This piece carries a robot's forearm on its elbow reducer. Datum is the elbow axis and the reducer's output face; y points rearward, z up.

- Reducer: face 140 mm across, spigot 60 × 2.5 mm, ten M12 threads on a 108 mm circle, the first one on +y. A 10 mm dowel stands 9 mm out, 40 mm from the axis and 18° up from +y. Torque is 1,100 N m, with peaks of 2,650.
- Elbow housing: its floor rests at z 100. It has holes for seven M8 screws, at y −90 to 102 in steps of 32, and for an 8 mm dowel at y 22. All lie 7.5 mm outward of the reducer's face.
- Stops: the forearm works through ±80°. At 82° this piece must land flat on pads whose top lies 128 mm below the axis and reaches 100 mm fore and aft.
- The arm has a zero mark 120 mm below the axis; give it a partner.

300 a year.

All the torque crosses the reducer's face. Ten M12 screws of class 10.9, drawn to 55 kN, hold 10 × 55,000 × 0.12 × 0.054 m = 3,560 N m by friction, so the 2,650 N m peak never reaches the dowel. The spigot centres the piece. The dowel only clocks it, and therefore gets a radial slot instead of a second tight hole.

The piece is milled from 25 mm plate in 6061-T6. Pockets 26 mm across and 14.5 mm deep take washers and heads, and leave 10.5 mm to clamp.

The outline is a 112 mm radius below the axis, with tangents up to two noses and a flat top at z 100. The noses stand out fore and aft, 136 to 141 mm from the axis between z 50 and 84. Their faces are angled to lie flat on the pads at 82°.

The top edge has M8 threads 23 mm deep and the dowel's hole. The outer edge is rounded by 5 mm, except along the top. The zero mark is a shallow drilling near the lower rim.

The model, in CadQuery:

```python
"""Drive fork. The elbow axis is the z axis; x points rearward (the brief's y) and y up (its z). The reducer's face is at z = -141, and outward is -z."""

import math
import cadquery as cq


def sin(degrees):
    return math.sin(math.radians(degrees))


def cos(degrees):
    return math.cos(math.radians(degrees))


def tan(degrees):
    return math.tan(math.radians(degrees))


ARM_LENGTH = 1250
A3_RANGE = (-80, 80)
MARK_D, MARK_DEPTH = 3, 1  # the marks that line up across a joint at its zero
DOWEL_FLOAT = 1  # either way, of a dowel in its slot beside a spigot
SHOULDER_Z = 1112
PAD_T = 10
A3_SPIGOT = 60
PILOT = 3
FORK_X, FORK_T, FORK_R, FORK_Y = 141, 25, 112, (-114, 122)
STOP_ANGLE, DOG_Z = 2, (50, 84)  # past its range an arm meets its buffer; the forks' noses for the yellow pads
FORK_TOP = 100
FORK_EDGE = 5
EDGE_HOLES_Z = -FORK_X - 7.5


def drill_bit(steps, plane="XY"):
    """A pointed drill along the plane's y, from its steps (radius, depth)."""
    radius, depth = steps[-1]
    way = math.copysign(1, depth)
    points = [(0, 0), (steps[0][0], 0), *steps, (0, depth + way * radius * tan(31))]
    return cq.Workplane(plane).polyline(points).close().revolve(360, (0, 0), (0, 1))


# outline: two noses, closed by tangents to the round head
turn, drop = A3_RANGE[1] + STOP_ANGLE, ARM_LENGTH - SHOULDER_Z - PAD_T
rear = [((drop + z * cos(turn)) / sin(turn), z) for z in DOG_Z]
front = [(-x, y) for x, y in rear[::-1]]
x, y = rear[0]
touch = math.degrees(math.atan2(y, x) - math.acos(FORK_R / math.hypot(x, y)))
end = (FORK_R * cos(touch), FORK_R * sin(touch))
start = (-end[0], end[1])

fork = (
    cq.Workplane("XY", origin=(0, 0, -FORK_X - FORK_T))
    .moveTo(*start)
    .threePointArc((0, -FORK_R), end)
    .lineTo(*rear[0])
    .lineTo(*rear[1])
    .lineTo(FORK_Y[1], FORK_TOP)
    .lineTo(FORK_Y[0], FORK_TOP)
    .lineTo(*front[0])
    .lineTo(*front[1])
    .close()
    .extrude(FORK_T)
)
fork = fork.edges("|Z").filter(lambda e: abs(e.Center().x) > drop).fillet(8)
fork = fork.faces("<Z").edges().filter(lambda e: e.Center().y < FORK_TOP - 1).fillet(FORK_EDGE)

# pilot for the reducer's spigot
inner = cq.Workplane("XY", origin=(0, 0, -FORK_X))
fork = fork.cut(inner.circle(A3_SPIGOT / 2).extrude(-PILOT))

# hub screws, M12 with washers, sunk in the outer face
outer = cq.Workplane(cq.Plane((0, 0, -FORK_X - FORK_T), (1, 0, 0), (0, 0, -1)))
fork = fork.copyWorkplane(outer).polarArray(54, 0, 360, 10).cboreHole(13.5, 26, 14.5)

# M8 threads and a dowel hole in the top edge
tapped = drill_bit([(4, -23), (3.4, -23), (3.4, -25.5)])
for x in range(-90, 111, 32):
    fork = fork.cut(tapped.translate((x, FORK_TOP, EDGE_HOLES_Z)))
fork = fork.cut(drill_bit([(7.98 / 2, -14)]).translate((22, FORK_TOP, EDGE_HOLES_Z)))

# zero of axis 3
mark = drill_bit([(MARK_D / 2, MARK_DEPTH)], "XZ")
fork = fork.cut(mark.translate((0, 2 * FORK_EDGE - FORK_R, -FORK_X - FORK_T)))

# slot along the radius for the clocking dowel
slot_width, slot_depth = 10 + 0.03, 9 + 1
slot = (
    inner.center(40 * cos(18), 40 * sin(18))
    .slot2D(2 * DOWEL_FLOAT + slot_width, slot_width, 18)
    .extrude(-slot_depth)
)
fork = fork.cut(slot)

result = fork
```
